This piece carries one motor on top of a drone's arm tip. The datum is the motor's axis, with x pointing outward along the arm.

- Arm tip: a flat face 26 mm wide, from x = -24.5 to +28, with a 30 x 20 mm window centred on the axis and 10 mm deep. A second motor's screw heads take the lower 3 mm of the window.
- Arm screws: M3 at x = ±19.5, y = ±8. Dowels: 3 mm, at x = -20 and +23.5 on the centreline.
- Motor: four M3 threads on a 19 mm circle, at 45 degrees to the arm. Screws may enter 5 mm at most, and come in 6, 8 and 10 mm lengths.
- The shaft's retaining screw, with a head 6.8 mm across, must be reachable from below.
- Loads: 55 N upward and 0.39 N m about the axis.
- 240 a year, used outdoors.

All the features are holes through a flat piece, so I rout it from 7075-T6 plate in one setup. The outline follows the arm tip, 52.5 x 26 mm with 4 mm corners, so nothing overhangs into the air stream.

The screws settle the thickness. With 3.5 mm of plate, an 8 mm screw enters the motor by 4.5 mm, half a millimetre short of the limit. Strength is no issue: the arm screws hold the plate down 12.8 mm outside the motor's screws, so 55 N puts 27.5 × 12.8 / (18 × 3.5² / 6) = 10 MPa across the centre hole. The torque puts 0.39 / (4 × 0.0095) = 10 N on each motor screw.

Screw holes are 3.4 mm. The dowel holes are 3.1 mm, so the dowels place the plate rather than the screws, and their uneven spacing stops it going on backwards. An 8 mm hole on the axis passes the key and clears the 6.8 mm head.

The part in CadQuery (millimetres):

```python
"""Upper motor plate."""

from math import cos, radians, sin
import cadquery as cq

M3_CLEAR = 3.4
DOWEL_SLIP = 3.1
PLATE_T = 3.5
TIP_IN, TIP_OUT, TIP_W, TIP_CORNER = 24.5, 28, 26, 4
TIP_BOLTS = [(x, y) for x in (-19.5, 19.5) for y in (-8, 8)]
SHAFT_HOLE = 8
TIP_DOWEL_X = (-20, 23.5)
MOTOR_PCD = 19
MOTOR_HOLES = [(MOTOR_PCD / 2 * cos(radians(a)), MOTOR_PCD / 2 * sin(radians(a))) for a in range(45, 360, 90)]
bolt_hole = M3_CLEAR

plate = (
    cq.Workplane("XY")
    .center((TIP_OUT - TIP_IN) / 2, 0)
    .rect(TIP_IN + TIP_OUT, TIP_W)
    .extrude(PLATE_T)
    .edges("|Z")
    .fillet(TIP_CORNER)
)

plate = (
    plate.faces(">Z")
    .workplane(origin=(0, 0, PLATE_T))
    .hole(SHAFT_HOLE)
    .pushPoints(MOTOR_HOLES)  # four M3 on a 19 mm circle
    .hole(M3_CLEAR)
    .pushPoints(TIP_BOLTS)
    .hole(bolt_hole)
    .pushPoints([(x, 0) for x in TIP_DOWEL_X])
    .hole(DOWEL_SLIP)
)

result = plate
```
